- Job: give thread to the screws that hold a drone's thin-walled arm between two body plates.
- It lies bonded inside the arm's box, flat against a 2 mm wall. The flat inside is 42 mm wide and 80 mm long.
- Six M4 x 10 screws come through a 2 mm plate and that wall. From the insert's centre they sit at -20, 0 and 20 mm along the arm, and 14 mm to either side.
- A second one lies on the opposite wall, 40 mm away. Leads need at least 25 mm between the two.
- Load: the arm's bending pushes or pulls 2.3 kN along the wall, shared by the six screws, each tightened to about 3 kN.
- Mass counts, since the part flies.
- 3,600 a year.

Each screw has 10 - 4 = 6 mm left after plate and wall, so the insert is 6 mm thick and uses all of it: eight turns of M4. Two of them leave 28 mm for the leads.

One plate for all six screws places every thread at once and gives the adhesive a large face. It measures 50 x 37 mm, inside the 42 mm flat. The middle carries nothing, so a 38 x 19 mm window is cut out. That saves about 11.5 g each, or 140 g over the twelve in a drone. It leaves rails 9 mm wide, with the threads on their centre lines.

The outline is flat, so it is laser cut from 6061-T6 sheet, then drilled and tapped in a jig. The corners have 4 mm radii.

The part in CadQuery (millimetres):

```python
"""Root insert."""

import cadquery as cq

ROOT_SCREWS = [(x, y) for x in (-20, 0, 20) for y in (-14, 14)]
INSERT_L, INSERT_W, INSERT_T = 50, 37, 6

result = (
    cq.Workplane("XY")
    .rect(INSERT_L, INSERT_W)
    .rect(INSERT_L - 12, INSERT_W - 18)
    .extrude(-INSERT_T)
    .edges("|Z")
    .fillet(4)
    .faces(">Z")
    .workplane(origin=(0, 0, 0))
    .pushPoints(ROOT_SCREWS)
    .hole(4)
)
```
